A floor-standing chiller rolls on four castors, then stands on four levelling feet. This part carries one end of its base; the same part serves both ends. 800 a year.

Datum: castor line, machine's middle, castor seat; x outward, z up.

- Castors at y ±170: four M6 bolts each from below, 60 (along x) by 42.
- Over each castor lies a 4.76 reinforcing plate, x −38 to 104, which shares the threads.
- Feet at x 93.5, y ±175: M20 stems, in threaded bosses that stand on the part.
- Deck: underside at z 60, skirts inside at y ±203.25 and, at the end with the drain, x 120.7; at the other end x 147.
- Nuts and screw ends hang 7 below the deck at y ±191.
- At one end a drain fitting, 24.2 over corners, leaves outward at y 60, z 26.
- Two diagonal supports may carry everything: (275 + 40 kg fluid) x 9.81 / 2 = 1,550 N per foot.
- Indoor air, 50 % humidity.

Each beam has to pass up to 1,550 N from a single foot into the deck, within 60 of height. I fold it from 3.04 S235 sheet as a channel, 161 wide, with its legs up. Its ends are welded to the side skirts, and its inner leg to the deck. The outer leg only bears on the deck, as no torch gets into the 4.7 between it and the end skirt at the drain's end. A foot stands only 21 from the outer leg, which takes most of its load. So I count on that leg alone: the foot stands 28 from the side skirt and bends it with at most 1,550 x 28 = 43,400 N mm, which gives about 37 MPa where the leg is cut down to 3.04 x 48, against a yield of 235. The beam is powder-coated with the base.

- The floor is flat for 149 between the bends, so the 142 long reinforcing plates lie flush.
- The castor holes are tapped through floor and plate together. That gives M6 a thread of 3.04 + 4.76 = 7.8; the sheet alone would give three turns.
- The foot holes are 21, so the M20 stems pass freely to their bosses.
- A length of 406.3 leaves 0.1 at each skirt for welding.
- The legs are cut down by 12 over their last 22, clear of the deck's bend and the hanging nuts.
- The outer leg has a 26 hole for the drain fitting. It stays unused at the other end, which saves a second pattern.

The part in CadQuery (millimetres):

```python
"""Castor beam."""

import cadquery as cq

SIDES = (-1, 1)  # left (-y) and right (+y)
T_SKIN = 1.21
T_DECK = 3.04
SLIP = 0.1  # gap at each side skirt, for welding
WIDTH = 415
HALF = WIDTH / 2
FRAME_Y = HALF - T_SKIN
BASE_Z = 72
DECK_Z = 135
FOOT_SPAN = 987
FOOT_TRACK = 350
FOOT_M = 20
CASTOR_SPAN = 800
CASTOR_TRACK = 340
CASTOR_BOLTS = (60, 42)
BEAM_X = (355, 516)  # a castor beam's edges, from the middle
FOOT_OFFSET = ((FOOT_SPAN - CASTOR_SPAN) / 2, (FOOT_TRACK - CASTOR_TRACK) / 2)
TIE_IN = 15
TIE_Y = FRAME_Y - TIE_IN
PAN_DRAIN = (-500, -60)
PAN_OUTLET = (PAN_DRAIN[1], 98)
PAN_OUTLET_HOLE = 26


def grid(width, height, centre=(0, 0)):
    """The four corners of a rectangle."""
    return [(centre[0] + i * width / 2, centre[1] + j * height / 2) for i in SIDES for j in SIDES]


def block(xs, ys, zs):
    """A box between three pairs of coordinates."""
    size = [abs(b - a) for a, b in (xs, ys, zs)]
    return cq.Workplane("XY").box(*size).translate((sum(xs) / 2, sum(ys) / 2, sum(zs) / 2))


def make_castor_beam():
    """A channel under each end of the deck, welded to both side skirts; x counts from the castors."""
    depth, half = DECK_Z - T_DECK - BASE_Z, FRAME_Y - T_DECK - SLIP
    x0, x1 = [x - CASTOR_SPAN / 2 for x in BEAM_X]

    outside = block((x0, x1), (-half, half), (0, depth)).faces("<Z").edges("|Y").fillet(2 * T_DECK)
    inside = (
        block((x0 + T_DECK, x1 - T_DECK), (-half - 1, half + 1), (T_DECK, depth + 1))
        .faces("<Z")
        .edges("|Y")
        .fillet(T_DECK)
    )
    beam = outside.cut(inside)

    for s in SIDES:
        bolts = (
            cq.Workplane("XY")
            .pushPoints(grid(*CASTOR_BOLTS, (0, s * CASTOR_TRACK / 2)))
            .circle(6 / 2)
            .extrude(T_DECK)
        )
        foot = (
            cq.Workplane("XY")
            .center(FOOT_OFFSET[0], s * FOOT_TRACK / 2)
            .circle((FOOT_M + 1) / 2)
            .extrude(T_DECK)
        )
        # clears the deck's bend and the posts' screws
        notch = block((-BEAM_X[1], BEAM_X[1]), (s * (TIE_Y - 10), s * half), (depth - 12, depth))
        beam = beam.cut(bolts).cut(foot).cut(notch)

    outlet = (
        cq.Workplane("YZ", origin=(x1, -PAN_OUTLET[0], PAN_OUTLET[1] - BASE_Z))
        .circle(PAN_OUTLET_HOLE / 2)
        .extrude(-T_DECK)
    )
    return beam.cut(outlet)


result = make_castor_beam()
```
